Inside the rear door of a drive cabinet, an upright panel carries terminals and keeps hands off two strong springs in front of it. Positions are (x, height) in mm, from the cabinet's centreline and floor, seen from the front. Devices sit on the rear face.

- Springs: x −282 to 69, heights 46 to 378, 221 in front of the rear face, with a steel deck above. A screen covers them from the front.
- The deck spans x −342 to 138. Its rear edge is 88 in front of the rear face.
- Terminal rail, 400 long: M5 at (−172, 138), (−22, 138), (128, 138).
- Short rail: M5 at (70, 293), (170, 293).
- Wiring ducts, 30 wide: M5 at (333, 80), (333, 200), (283, 215), (−137, 215), (3, 265).
- Floor studs M6: x −260, 0, 260, standing 25 in front of the rear face.
- A floor duct, 30 wide and 40 high, passes beneath at x 333.
- Earth wires are to be tied at (238, 21) and (288, 21).
- The cabinet walls are at x −366 and 366.

Devices weigh under 2 kg. Dry, −30 to +40 °C. 400 a year.

The panel is a mounting plate in one folded sheet. It covers the springs from the rear, but cannot be their only guard. It is laser-cut from 3 mm galvanised DX51D. Three millimetres give an M5 thread nearly four turns, so rails and ducts screw straight into ten tapped holes and no nuts are needed on the spring side.

It spans x −302 to 352. That is 20 mm past the springs on the left and 4 mm past the upright duct on the right. At 375 mm high it ends 3 mm below the level of the deck's underside.

Alone it does not keep hands off the springs. Its left edge stops 64 mm short of the cabinet wall, and to the right of the deck nothing closes the way over its top. By either way a hand reaches a spring within about 260 mm. A wider panel would close only the left one. The deck's designer is therefore asked for a guard round the springs: 2 mm sheet, 368 mm high, hung under the deck along its rear and side edges, round its front corners to the front screen, and down to 10 mm above the floor. It must not stand out past the deck, which the cabinet's top flange clears by only 1 mm as the cabinet is raised into place. The panel's foot ends 48 mm behind this guard. The drive must not go into service without it.

A 40 mm foot, folded toward the springs, has three 6.6 mm holes for the floor studs. It leaves the rear face free for devices.

The lower right corner is cut out, 39 × 45 mm, so that the floor duct passes with 5 mm beside it and above it.

At each tie point, two 6 × 4.5 mm slots leave a 7.5 mm bridge. A cable tie goes round it, and no separate clip is needed.

CAD program (CadQuery, mm):

```python
"""Terminal plate. A hand can pass its left and top edges, so the springs need a guard of their own under the deck; the floor duct passes under its corner.
x is 52 more than in the brief, and y is the height plus 747; z points to the front, from the rear face."""

import cadquery as cq


def across(width, middle=0):
    return middle - width / 2, middle + width / 2


SHEET, BRACKET_T = 2, 3  # each is bent at a radius of its thickness
CAB_X = 52
CAB_Z = 745
FRAME_T = 25
REAR_Y = 78
BACK_Y = REAR_Y + FRAME_T
SWITCH_POST_L = 85
SWITCH_PLATE_Y = BACK_Y + SWITCH_POST_L
CONTROL_Z = (792, 1512)
TERMINAL_X, TERMINAL_Y, TERMINAL_Z, TERMINAL_FOOT = (-250, 404), SWITCH_PLATE_Y + BRACKET_T, (CAB_Z + SHEET, 1122), 40
TERMINAL_STUDS = [(x, TERMINAL_Y - 25) for x in (-260, 0, 260)]
RAIL_SCREW_X = (-50, 50)
TERMINAL_SCREW_X = (-150, 0, 150)
LAMP_RAIL = (172, 1040)
TERMINAL_RAIL = (30, 885)
DUCT_W = 30
DUCT_END = 30
DUCT_X = 385
DUCTS = {  # where it starts and which way it runs, on the plate; its length
    "corner": ((DUCT_X, CONTROL_Z[0] + 5), (0, 1), 180),
    "terminal": ((DUCT_X - 20, 962), (-1, 0), 480),
    "switch": ((55, 982), (0, 1), 520),
}
EARTH_LOOM = (TERMINAL_Y + 4, 768)
TIE_SLOT = (6, 4.5)
TIE_SLOT_PITCH = 12
EARTH_TIES = [(x, EARTH_LOOM[1]) for x in (290, 340)]


def screws_of(*ducts):
    """Where the screws of these ducts stand, as (x, z)."""
    places = []
    for name in ducts:
        (x, z), (dx, dz), length = DUCTS[name]
        for along in (DUCT_END, *[10 + 20 * (length // 40)] * (length > 500), length - DUCT_END):
            places.append((x + dx * along, z + dz * along))
    return places


def rail_screws(rail, steps=RAIL_SCREW_X):
    return [(rail[0] + x, rail[1]) for x in steps]


(left, right), (bottom, top) = TERMINAL_X, TERMINAL_Z

# the folded sheet, with its foot along the bottom edge
plate = (
    cq.Workplane("YZ", origin=(left, 0, 0))
    .moveTo(bottom, TERMINAL_FOOT)
    .lineTo(bottom, 2 * BRACKET_T)
    .tangentArcPoint((2 * BRACKET_T, -2 * BRACKET_T))
    .lineTo(top, 0)
    .lineTo(top, BRACKET_T)
    .lineTo(bottom + 2 * BRACKET_T, BRACKET_T)
    .tangentArcPoint((-BRACKET_T, BRACKET_T))
    .lineTo(bottom + BRACKET_T, TERMINAL_FOOT)
    .close()
    .extrude(right - left)
)

# the corner over the floor duct
duct_side = DUCT_X - DUCT_W / 2 - 5
corner = cq.Workplane("XY", origin=(duct_side, bottom, 0)).box(
    right - duct_side, CONTROL_Z[0] - bottom, TERMINAL_FOOT, centered=False
)

# screws of the rails and ducts
screw_holes = (
    cq.Workplane("XY")
    .pushPoints([
        *rail_screws(LAMP_RAIL),
        *rail_screws(TERMINAL_RAIL, TERMINAL_SCREW_X),
        *screws_of("corner", "terminal"),
        screws_of("switch")[0],
    ])
    .circle(5 / 2)
    .extrude(BRACKET_T)
)

# studs through the foot
stud_holes = (
    cq.Workplane("XZ", origin=(0, bottom, 0))
    .pushPoints([(CAB_X + x, TERMINAL_Y - y) for x, y in TERMINAL_STUDS])
    .circle(6.6 / 2)
    .extrude(-BRACKET_T)
)

# two slots at each place, with a bridge between them for the tie of a loom that runs along x
tie_slots = (
    cq.Workplane("XY")
    .pushPoints([(x, side) for x, y in EARTH_TIES for side in across(TIE_SLOT_PITCH, y)])
    .box(*TIE_SLOT, BRACKET_T, centered=(True, True, False))
    .edges("|Z")
    .fillet(1)
)

result = plate.cut(corner).cut(screw_holes).cut(stud_holes).cut(tie_slots)
```
